Four of these hold a servo's mounting plate 108 mm below the top plate of a robot's pedestal, which makes 600 a year. Each stands round an M10 screw that passes up through it into the top plate and is tightened to about 30 kN. Its upper end meets solid steel. Its lower end bears on the mounting plate right over a slot 11 mm wide, in which the screw can slide 6 mm either way.

The belt pulls sideways with about 700 N at the motor's peak, 81 mm below the top plate. The pillars stand 100 mm apart along that pull. The belt's back runs 29 mm from the nearest pillar's axis. Indoor air with cardboard dust.

The slotted end decides the diameter. A 25 mm pillar with 0.5 mm chamfers has about 200 mm² of its face outside the 11 mm slot, so 30 kN presses with 150 MPa. That is within the 235 MPa yield of mild steel. At 20 mm only about 84 mm² would be left, and 360 MPa would crush it.

The belt matters less: 700 N × 81 mm is 57 N m, or under 300 N up or down on each pillar, against 30 kN of clamp. The pillar's radius of 12.5 mm also stays well clear of the belt.

So it is a plain sleeve of S235 bar, 25 mm outside, 11 mm inside and 108 mm long. Turning faces both ends square and brings all four to one length, which keeps the motor upright. It is blackened, since paint would settle under the clamp.

The model, in build123d:

```python
"""Motor pillar."""

from functools import cache
from build123d import *

T13 = 12.7
T51 = 50.8
METRIC = {4: (0.7, 4.5, 8, 7, 3), 5: (0.8, 5.5, 10, 8.5, 4), 6: (1, 6.6, 11, 10, 5), 8: (1.25, 9, 14.5, 13, 6), 10: (1.5, 11, 17.5, 16, 8),
          12: (1.75, 13.5, 20, 18, 10), 16: (2, 17.5, 26, 24, 14), 20: (2.5, 22, 33, 30, 17), 25: (1.5,), 32: (1.5,)}
PEDESTAL_TOP = 1020
TOP_UNDER = PEDESTAL_TOP - T51
SLEW_BELT_Z = 904  # top of the reducer's pulley
PILLAR_D = 25
SLEW_MOTOR = (100, 159, 80, 206, 95, 115, 8, 10, 19, 55, 6)
SLEW_MOTOR_Z = SLEW_BELT_Z - 0.5 - SLEW_MOTOR[9]
PILLAR_L = TOP_UNDER - SLEW_MOTOR_Z - T13


def half_section(*corners):
    """The (radius, z) outline of a turned piece; a third number chamfers that corner."""
    with BuildSketch(Plane.XZ) as sketch:
        Polygon(*[c[:2] for c in corners], align=None)
        for r, z, size in (c for c in corners if len(c) > 2):
            chamfer(sketch.vertices().sort_by_distance((r, z, 0))[0], size)
    return sketch.sketch


def sleeve(outer, bore, length, edge=0.5):
    revolve(half_section((bore / 2, 0, edge), (outer / 2, 0, edge), (outer / 2, length, edge), (bore / 2, length, edge)), Axis.Z)


@cache
def make_motor_pillar():
    with BuildPart() as pillar:
        sleeve(PILLAR_D, METRIC[10][1], PILLAR_L)
    return pillar.part


result = make_motor_pillar()
```
